Design the pin for a five-knuckle door hinge on a hosed-down steel box. Each box has two hinges, so 8,000 a year.

The knuckles stack to 110 mm, bored 4.3 mm. Datum is the end of the stack where the pin enters. The first knuckle there belongs to the fixed leaf and is 16.9 mm long; fixed and moving knuckles then alternate. The pin goes in last, with the door hanging open, and there is 125 mm of free length in front of the datum.

One of the two hinges takes its pin from below. The pin must not turn with the door, nor drop or creep out even if one means of holding it fails. It must also come out with hand tools, so that the door can be removed.

The worst load across the pin is 700 N. It runs in grease but will see water.

Strength is easy here: 700 N over four shear planes of a 4 mm shank is 14 MPa. Staying in place and not rusting matter more, so the pin is stainless 420, hardened.

It is headed from 4 mm wire like a nail. Only the 7 mm head is upset, and the shank stays at wire size, which suits thousands a year.

Two things keep it in, each enough alone. Under the head, a 4 mm long straight knurl of 4.4 mm diameter bites into the fixed 4.3 mm knuckle and stops both turning and dropping. At the far end, a 3.2 mm groove takes a standard clip. The groove starts 110.8 mm from the head, 0.8 mm beyond the stack, so the clip goes on without forcing.

Overall length is 115.5 mm, which fits the 125 mm available. Both ends are chamfered 0.4 mm.

CAD program (build123d, mm):

```python
"""Hinge pin."""

from build123d import *

LEAF_L = 110
PIN_D, PIN_L, PIN_HEAD_D, PIN_HEAD_H = 4, LEAF_L + 4, 7, 1.5
KNURL_D, KNURL_L = 4.4, 4  # bites into the first knuckle, so that the pin neither turns nor drops
CLIP_GROOVE = 3.2
CLIP_GROOVE_W = 0.65
CLIP_AT = LEAF_L + 0.8
BREAK = 0.4
UP = (Align.CENTER, Align.CENTER, Align.MIN)
DOWN = (Align.CENTER, Align.CENTER, Align.MAX)

with BuildPart() as pin:
    Cylinder(PIN_HEAD_D / 2, PIN_HEAD_H, align=UP)
    Cylinder(PIN_D / 2, PIN_L, align=DOWN)
    rims = pin.edges().filter_by(GeomType.CIRCLE).sort_by(Axis.Z)
    chamfer([rims[0], rims[-1]], BREAK)
    Cylinder(KNURL_D / 2, KNURL_L, align=DOWN)  # straight knurl, drawn plain
    with Locations((0, 0, -KNURL_L)):
        Cone(PIN_D / 2, KNURL_D / 2, BREAK, align=DOWN)
    with BuildSketch(Plane.XY.offset(-CLIP_AT)):
        Circle(PIN_D)
        Circle(CLIP_GROOVE / 2, mode=Mode.SUBTRACT)
    extrude(amount=-CLIP_GROOVE_W, mode=Mode.SUBTRACT)

result = pin.part
```
